Two satellite antennas stand on short masts on the drone's front crossbeam. This job is the mast's lower part; the cap with the antenna exists.

Take the beam's top face at the mast's centre as datum. The face is 64 mm wide and has pilot holes for 3.5 mm tapping screws 32 mm either side, along the beam. The antenna lead comes up through a grommet in the centre, 13 mm across. The cap is glued in: its brim, 54 mm across, rests 66 mm above the beam, and its spigot, 49.4 mm across, reaches 5 mm down inside. The cap's top is at 119 mm.

People will grab it, so allow 50 N sideways at the top. Full sun, rain, -20 to 45 °C. 4,000 a year.

The base lifts a cap, passes a lead and stands in the sun for years. ASA keeps its colour and toughness outdoors, and 4,000 a year justify a two-part mould.

It is a hollow cone, 66 mm high. Outside it runs from 55.2 mm at the foot to 54 mm at the top, flush with the cap's brim. The bore tapers the same way, so the wall stays 2.25 mm all the way up and the core pulls out downward. At the top the bore is 49.5 mm, which leaves a thin glue gap round the spigot. The open foot clears the grommet.

Two ears, 3 mm thick and 16 mm wide, take the screws. A push across the beam makes 50 N × 119 mm = 6 N m. Tipping over the foot's edge, 27.6 mm away, it pulls each screw with about 108 N, which is modest for a 3.5 mm screw.

That pull also sizes the ears. From screw to cone is 4.4 mm, and 108 N × 4.4 mm = 475 N mm would bend a section of 10 × 2.5 mm to about 46 MPa. ASA yields at about that stress at room temperature and at less in hot sun, and a sharp corner at the cone would make it worse. At 16 × 3 mm the stress is about 20 MPa, under half the yield at room temperature, which leaves a margin for hot sun. A 1 mm radius eases the corner where the ears meet the cone.

The part in build123d (millimetres):

```python
"""Mast base."""

from math import radians, tan
from build123d import *

CUT = Mode.SUBTRACT
UP = (Align.CENTER, Align.CENTER, Align.MIN)
CLEAR = {2.9: 3.2, 3: 3.4, 3.5: 3.9, 4: 4.5, 4.2: 4.6, 5: 5.5, 6: 6.6, 8: 9}
EAR_W, EAR_T, EAR_COVE = 16, 3, 1       # the screws' pull bends the ears at the cone
MAST_D = 54
MAST_STEP = 68
MAST_SCREW = 32


def posts(points, root, tip, d, draft=1.0, mode=Mode.ADD):
    """Round bosses or cored holes along z, d across at the tip and wider toward the root."""
    height = abs(tip - root)
    with Locations(*[Plane((x, y, root), z_dir=(0, 0, tip - root)) for x, y in points]):
        Cone(d / 2 + height * tan(radians(draft)), d / 2, height, align=UP, mode=mode)


r, ears = MAST_D / 2, [(-MAST_SCREW, 0), (MAST_SCREW, 0)]
with BuildPart() as base:
    with BuildSketch():
        SlotCenterToCenter(2 * MAST_SCREW, EAR_W)
    extrude(amount=EAR_T + 1.5, taper=3)
    with BuildSketch(Plane.XZ):             # cuts the ears to their thickness, and leaves the radius at the cone
        with Locations((r + 0.55, EAR_T)):
            RectangleRounded(20, 10, EAR_COVE, align=(Align.MIN, Align.MIN))
    revolve(axis=Axis.Z, mode=CUT)
    Cone(r + 0.6, r, MAST_STEP - 2, align=UP)
    Cone(r - 1.65, r - 2.25, MAST_STEP - 2, align=UP, mode=CUT)
    posts(ears, EAR_T, 0, CLEAR[3.5], mode=CUT)

result = base.part
```
